- Rear half of a robot joint's motor housing; it holds the drive board and mounts the joint. Eight a year.
- Datum: rear face, z forward; angles from the cable side.
- Front half: meets at z = 17.5; 98 mm outside, 95.6 mm bore. M2.5 threads on radius 46.5 every 45°, except at 0°, where phase wires run.
- Board: 68 mm round, seated at z = 5, parts rearward; M2 screws on radius 30.5 at 45°, 135°, 225° and 315°. Power and signal sockets lie 24.5 mm out, 23 mm across; the motor socket lies 31 mm out, 12 mm across. Its wires leave rearward at radius 46.2.
- Next link: M4 screws on radius 39 at the board screws' angles; its tabs close round 98.1 mm.
- Rotor: radius 43.3, from z = 9.5 forward.
- Load: 34 N m torque, 90 N m tilting.

The load enters at four M4 screws and leaves at seven M2.5 screws, so metal belongs there and hardly anywhere else. The housing is turned from a 6061-T6 slug, and the mill hollows it to a 1.2 mm wall and floor.

Bosses for the M4 threads rise to z = 8, which gives 8 mm of thread and stays 1.5 mm off the rotor. Each runs out to the wall as a rib. In the worst direction one screw sees 90 / (2 x 0.039) = 1,150 N.

Notches 6.5 mm deep sink the M2.5 heads inside the 98 mm outline, so the link's tabs pass. Four fingers, 2 mm high, centre the housing in the front half's bore with 0.08 mm play.

A 52 mm round window shows the board. Two slots extend it, one for the power and signal plugs and one for the motor plug and its wires.

The part in FreeCAD (millimetres):

```python
"""Rear housing. z = 0 is the joint's output face, 38.5 forward of the rear face, which lies at z = -38.5; the cable side is +X."""

import FreeCAD as App
import Part
from FreeCAD import Vector
from math import acos, atan2, cos, hypot, radians, sin, sqrt

CORNER, SMALL_CORNER = 3.2, 2.2  # inside corners, for end mills of 6 and 4
LEAD = 0.3  # lead-in chamfer of the fingers
CASE_R, CASE_IN_R, CASE_L, CASE_EDGE = 49, 47.8, 38.5, 0.8
SPLIT_Z = -21
CASE_SCREW_R = 46.5
CASE_BOSS_R = 2.5
CASE_CLEAR = 2.7
CASE_ANGLES = [45 * k for k in range(1, 8)]
NOTCH_W, NOTCH_Z = 5, -32  # for the heads of the housing's screws
FINGER_R, FINGER_W, FINGER_H, FINGER_ANGLES = 44.8, 6, 2, [22.5 + 90 * k for k in range(4)]  # centre the housings on each other
REAR_MOUNT_R = 39
DIAGONALS = (45, 135, 225, 315)
FLOOR_Z, BOSS_Z, BOSS_R, STANDOFF_Z = -37.3, -30.5, 4.2, -33.5
BOARD_SCREW_R = 30.5
BOARD_BOSS_R = 2.5
BOARD_WINDOW_R = 26
POWER_SOCKET = (24.5, -5.5)
PLUG_WINDOW, PHASE_WINDOW = (9, 26), (47, 13.4)  # in the rear housing; the second ends at this radius
SPIGOT = 0.08

ORIGIN, UP = Vector(0, 0, 0), Vector(0, 0, 1)


def polar(radius, angles):
    """Points on a circle."""
    return [(radius * cos(radians(a)), radius * sin(radians(a))) for a in angles]


def broken(corners):
    """A turned outline from corners (r, z) or (r, z, chamfer)."""
    points = []
    for before, (r, z, *size), after in zip(corners[-1:] + corners, corners, corners[1:] + corners[:1]):
        for other in (before, after) if size else ():
            step = size[0] / hypot(other[0] - r, other[1] - z)
            points.append((r + (other[0] - r) * step, z + (other[1] - z) * step))
        if not size:
            points.append((r, z))
    return points


def section(corners):
    """Half of a round piece, as a face to revolve about Z."""
    points = [Vector(r, 0, z) for r, z in broken(corners)]
    return Part.Face(Part.makePolygon(points + points[:1]))


def between(centre, radius, start, end):
    """The middle of the arc from start to end."""
    return centre + ((start - centre) + (end - centre)).normalize() * radius


def to_wall(centre, corner, start):
    """The rounded corner from start to the housing's wall."""
    wall = centre * (CASE_IN_R / centre.Length)
    return [between(centre, corner, start, wall), wall]


def corner_centre(point, radius, corner):
    """Centre of a corner that touches the wall and a circle around the point."""
    r, d = CASE_IN_R - corner, point.Length
    angle = atan2(point.y, point.x) + acos((r**2 + d**2 - (radius + corner) ** 2) / (2 * r * d))
    return Vector(r * cos(angle), r * sin(angle), 0)


# Half outlines on +X, from the nose to the wall: points with the middle of each arc between them, or None for a line.


def finger():
    tip = Vector(FINGER_R, FINGER_W / 2, 0)
    return [None, tip] + to_wall(corner_centre(tip, 0, CORNER), CORNER, tip)


def boss(radius, corner):
    screw = Vector(CASE_SCREW_R, 0, 0)
    centre = corner_centre(screw, radius, corner)
    foot = screw + (centre - screw) * (radius / (radius + corner))
    return [screw - Vector(radius, 0, 0), foot] + to_wall(centre, corner, foot)


def rib(corner, standoff):
    """The boss of a rear mount, joined to the wall, with or without the board's standoff."""
    mount = Vector(REAR_MOUNT_R, 0, 0)
    side = Vector(REAR_MOUNT_R, BOSS_R, 0)
    if standoff:
        y = BOARD_BOSS_R + corner
        centre = Vector(REAR_MOUNT_R - sqrt((BOSS_R + corner) ** 2 - y**2), y, 0)
        start = Vector(centre.x, BOARD_BOSS_R, 0)
        end = mount + (centre - mount) * (BOSS_R / (BOSS_R + corner))
        half = [Vector(BOARD_SCREW_R - BOARD_BOSS_R, 0, 0), Vector(BOARD_SCREW_R, BOARD_BOSS_R, 0), None, start]
        half += [between(centre, corner, start, end), end, between(mount, BOSS_R, end, side), side]
    else:
        half = [mount - Vector(BOSS_R, 0, 0), side]
    y = BOSS_R + corner
    centre = Vector(sqrt((CASE_IN_R - corner) ** 2 - y**2), y, 0)
    foot = Vector(centre.x, BOSS_R, 0)
    return half + [None, foot] + to_wall(centre, corner, foot)


REAR_HOUSING = [(BOARD_WINDOW_R, -CASE_L), (CASE_R, -CASE_L, CASE_EDGE), (CASE_R, SPLIT_Z), (CASE_IN_R - SPIGOT / 2, SPLIT_Z), (CASE_IN_R - SPIGOT / 2, SPLIT_Z + FINGER_H, LEAD), (BOARD_WINDOW_R, SPLIT_Z + FINGER_H)]


def rear_room(level):
    """What is hollow in the rear housing above its floor (0), above the board's seats (1) and above its bosses (2)."""
    halves = {angle: finger() for angle in FINGER_ANGLES}
    for angle in CASE_ANGLES:
        if level == 2:
            halves[angle] = boss(CASE_BOSS_R, CORNER)
        elif angle in DIAGONALS:
            halves[angle] = rib(CORNER - 0.1, level == 0)
        else:
            halves[angle] = boss(BOSS_R, CORNER - 0.1)

    paths = []
    for angle in sorted(halves):
        half = halves[angle]
        path = [None if p is None else Vector(p.x, -p.y, 0) for p in reversed(half[1:])] + half
        turn = App.Rotation(UP, angle)
        paths.append([None if p is None else turn.multVec(p) for p in path])

    edges = []
    for path, after in zip(paths, paths[1:] + paths[:1]):
        path = path + [between(ORIGIN, CASE_IN_R, path[-1], after[0]), after[0]]
        for start, via, end in zip(path[::2], path[1::2], path[2::2]):
            curve = Part.LineSegment(start, end) if via is None else Part.Arc(start, via, end)
            edges.append(curve.toShape())
    return Part.Face(Part.Wire(edges))


def window(size, x):
    """An opening in the floor with rounded corners, from x on."""
    depth = FLOOR_Z + CASE_L
    box = Part.makeBox(size[0], size[1], depth, Vector(x, -size[1] / 2, -CASE_L))
    return box.makeFillet(SMALL_CORNER, [e for e in box.Edges if e.BoundBox.ZLength > depth / 2])


part = section(REAR_HOUSING).revolve(ORIGIN, UP, 360)
for level, z in enumerate((FLOOR_Z, STANDOFF_Z, BOSS_Z)):
    room = rear_room(level).extrude(Vector(0, 0, CASE_L))
    part = part.cut(room.translated(Vector(0, 0, z))).removeSplitter()

# only the fingers stand above the split
above = Part.makeCylinder(CASE_R, FINGER_H, Vector(0, 0, SPLIT_Z))
block = Part.makeBox(FINGER_W, FINGER_W, FINGER_H, Vector(FINGER_R, -FINGER_W / 2, SPLIT_Z))
for angle in FINGER_ANGLES:
    above = above.cut(block.rotated(ORIGIN, UP, angle))
part = part.cut(above).removeSplitter()

# notches for the screw heads, open to the outside
a = Vector(CASE_SCREW_R, NOTCH_W / 2, -CASE_L)
b = Vector(CASE_SCREW_R, -NOTCH_W / 2, -CASE_L)
out = Vector(NOTCH_W, 0, 0)
notch = Part.Face(Part.Wire([
    Part.Arc(a, Vector(CASE_SCREW_R - NOTCH_W / 2, 0, -CASE_L), b).toShape(),
    Part.LineSegment(b, b + out).toShape(),
    Part.LineSegment(b + out, a + out).toShape(),
    Part.LineSegment(a + out, a).toShape(),
])).extrude(Vector(0, 0, NOTCH_Z + CASE_L))
for angle in CASE_ANGLES:
    part = part.cut(notch.rotated(ORIGIN, UP, angle))

part = part.cut(window(PLUG_WINDOW, POWER_SOCKET[0] - PLUG_WINDOW[0] / 2))
part = part.cut(window(PHASE_WINDOW, 0))

for m, radius, angles in ((CASE_CLEAR, CASE_SCREW_R, CASE_ANGLES), (4, REAR_MOUNT_R, DIAGONALS), (2, BOARD_SCREW_R, DIAGONALS)):  # the last two are tapped
    for x, y in polar(radius, angles):
        part = part.cut(Part.makeCylinder(m / 2, CASE_L, Vector(x, y, SPLIT_Z - CASE_L)))

result = part.removeSplitter()
Part.show(result)
```
